Service crews must be able to take a robot's encoder battery board out through the connector panel, still plugged in, change a cell and put it back. Design the hatch that closes the opening and carries the board. Datum: the centre of the opening.

- Opening: 116 × 66 mm in a 5 mm steel panel.
- Board: 110 × 60 mm, on four standoffs at (±50, ±25) with M3 male threads 5 mm long.
- The panel has M4 threads, right through it, at x = −64, 0 and 64, y = ±39.
- A 1 mm solid rubber gasket lies between hatch and panel and must be squeezed evenly to 0.8 mm.
- Room on the panel's face: 160 × 100 mm.
- Hosed down between hires; handled roughly.
- 300 a year.

The hatch does two jobs: it presses a gasket flat and it holds four small threads. Both point to a plain 5 mm plate. The standoffs' 5 mm studs then find full thread without nuts, and the plate stays stiff between screws 64 mm apart along its long sides and 78 mm along its short ones, where the squeeze is least.

It measures 144 × 94 mm with 8 mm corners, 14 mm beyond the opening on every side. That gives the gasket a broad land and the screws a place outside the opening. Six 4.5 mm holes clear the M4 screws. The four M3 threads lie inside the opening, so the board passes through with the hatch.

Mild steel is laser cut, drilled and tapped, then zinc plated against wash water.

The M3 threads run right through the plate, and the M4 threads right through the panel, so left dry, both would let that water creep along them to the board. The studs and the six screws therefore go in with a medium threadlocker that also seals. It still lets the screws out with a hand key, and is put on them afresh at each change of cells.

The part in build123d (millimetres):

```python
"""Battery hatch. The opening's centre is at x = 0, y = 138; the gasket's side is at z = 256.6 and the outer face at z = 261.6."""

import math
from collections import namedtuple
from build123d import *

def polar(r, angle):
    return r * math.cos(math.radians(angle)), r * math.sin(math.radians(angle))


def grid(du, dv, about=(0, 0)):
    """Four points, du and dv to each side."""
    return [(about[0] + i * du, about[1] + j * dv) for i, j in ((1, 1), (-1, 1), (-1, -1), (1, -1))]


def oblong(width, height, r, about=(0, 0)):
    """The corner circles (u, v, radius) of a rounded rectangle."""
    return [(u, v, r) for u, v in grid(width / 2 - r, height / 2 - r, about)]


UP = Plane.XY
GASKET_GAP = 0.8
Thread = namedtuple("Thread", "pitch core clear sink head key")
METRIC = {3: Thread(0.5, 2.5, 3.4, 6.5, 5.5, 2.5), 4: Thread(0.7, 3.3, 4.5, 8, 7, 3), 5: Thread(0.8, 4.2, 5.5, 9.5, 8.5, 4), 6: Thread(1, 5, 6.6, 11, 10, 5),
          8: Thread(1.25, 6.8, 9, 15, 13, 6), 10: Thread(1.5, 8.5, 11, 18, 16, 8), 12: Thread(1.75, 10.2, 13.5, 20, 18, 10),
          14: Thread(2, 12, 15.5, 23, 21, 12), 16: Thread(2, 14, 18, 36, 24, 14)}
Washer = namedtuple("Washer", "name d thick")  # captive, ISO 10644
Bolts = namedtuple("Bolts", "m length places seat face kind washer", defaults=["ISO4762", Washer("", 0, 0)])


def seat(plane, at, station, angle=0.0, over=False):
    """A datum plane moved to a place and a station, turned about its normal, and perhaps turned over."""
    return Plane(plane.location * Pos(*at, station) * Rot(0, 0, angle) * Rot(180 * over, 0, 0))


BOX_BACK = 250
PANEL_INSIDE, PANEL_THICK = BOX_BACK + GASKET_GAP, 5
PANEL_FACE = PANEL_INSIDE + PANEL_THICK
BOARD_THICK = 1.6
BOARD_AT = (0, 138)
BATTERY_HATCH = oblong(144, 94, 8, BOARD_AT)
BATTERY_SCREWS = Bolts(4, 12, [(BOARD_AT[0] + u, BOARD_AT[1] + v) for v in (39, -39) for u in (-64, 0, 64)], PANEL_FACE + GASKET_GAP + PANEL_THICK, PANEL_FACE)
BOARD_SCREWS = Bolts(3, 6, grid(50, 25), BOARD_THICK, 0)


def band(circles, grow=0.0):
    """The face inside a band laid anticlockwise round circles (u, v, radius); a negative radius is a hollow bend."""
    rings = [(Vector(u, v), r + grow) for u, v, r in circles]
    if len(rings) == 1:
        return Face(Wire.make_circle(rings[0][1], Plane(rings[0][0])))
    ways = [math.degrees(math.atan2((b - a).Y, (b - a).X) - math.acos((r - s) / (b - a).length)) for (a, r), (b, s) in zip(rings, rings[1:] + rings[:1])]
    edges = []
    for k, ((a, r), (b, s)) in enumerate(zip(rings, rings[1:] + rings[:1])):
        sweep_angle = (ways[k] - ways[k - 1]) % 360 - 360 * (r < 0)
        if r:
            edges.append(Edge.make_three_point_arc(*(a + Vector(polar(r, ways[k - 1] + sweep_angle * t)) for t in (0, 0.5, 1))))
        edges.append(Edge.make_line(a + Vector(polar(r, ways[k])), b + Vector(polar(s, ways[k]))))
    return Face(Wire(edges))


def figure(points):
    """The face inside corners (u, v), or (u, v, radius) where one is rounded."""
    spots, corners = [Vector(p[0], p[1]) for p in points], []
    for k, here in enumerate(spots):
        if len(points[k]) == 2:
            corners.append([here])
            continue
        r, back, on = points[k][2], (spots[k - 1] - here).normalized(), (spots[(k + 1) % len(spots)] - here).normalized()
        half = math.acos(back.dot(on)) / 2
        corners.append([here + back * (r / math.tan(half)), here + (back + on).normalized() * (r / math.sin(half) - r), here + on * (r / math.tan(half))])
    edges = []
    for corner, following in zip(corners, corners[1:] + corners[:1]):
        edges += [Edge.make_three_point_arc(*corner)] if len(corner) == 3 else []
        edges.append(Edge.make_line(corner[-1], following[0]))
    return Face(Wire(edges))


def spun(profile, plane=UP, at=(0, 0)):
    """The solid of a profile (radius, station) about the plane's normal."""
    return plane.location * Pos(*at) * Solid.revolve(Plane.XZ * figure(profile), 360, Axis.Z)


def turn(profile, plane=UP, places=((0, 0),), mode=Mode.ADD):
    """Revolves a profile at each place."""
    add([spun(profile, plane, at) for at in places], mode=mode)


def disc(r, start, end, plane=UP, places=((0, 0),), mode=Mode.ADD):
    turn([(0, start), (r, start), (r, end), (0, end)], plane, places, mode)


def drill(d, start, end, plane=UP, places=((0, 0),)):
    disc(d / 2, start, end, plane, places, Mode.SUBTRACT)


def pad(face, start, end, plane=UP, taper=0.0, mode=Mode.ADD):
    """Extrudes a face from one station to another."""
    face = face if face.normal_at().Z * (end - start) > 0 else -face
    extrude(plane.offset(start) * face, abs(end - start), taper=taper, mode=mode)


def cleared(bolts, plane=UP, sunk=None):
    """The clearance holes for a set of screws, counterbored from a station if they are sunk."""
    drill(METRIC[bolts.m].clear, bolts.seat, bolts.face, plane, bolts.places)
    if sunk is not None:
        drill(max(METRIC[bolts.m].sink, bolts.washer.d + 2), sunk, bolts.seat, plane, bolts.places)


with BuildPart() as hatch:
    pad(band(BATTERY_HATCH), PANEL_FACE + GASKET_GAP, BATTERY_SCREWS.seat)
    # right through, so the standoffs' studs go in with a threadlocker that seals
    drill(BOARD_SCREWS.m, PANEL_FACE, BATTERY_SCREWS.seat, seat(UP, BOARD_AT, 0), BOARD_SCREWS.places)
    cleared(BATTERY_SCREWS)

result = hatch.part
```
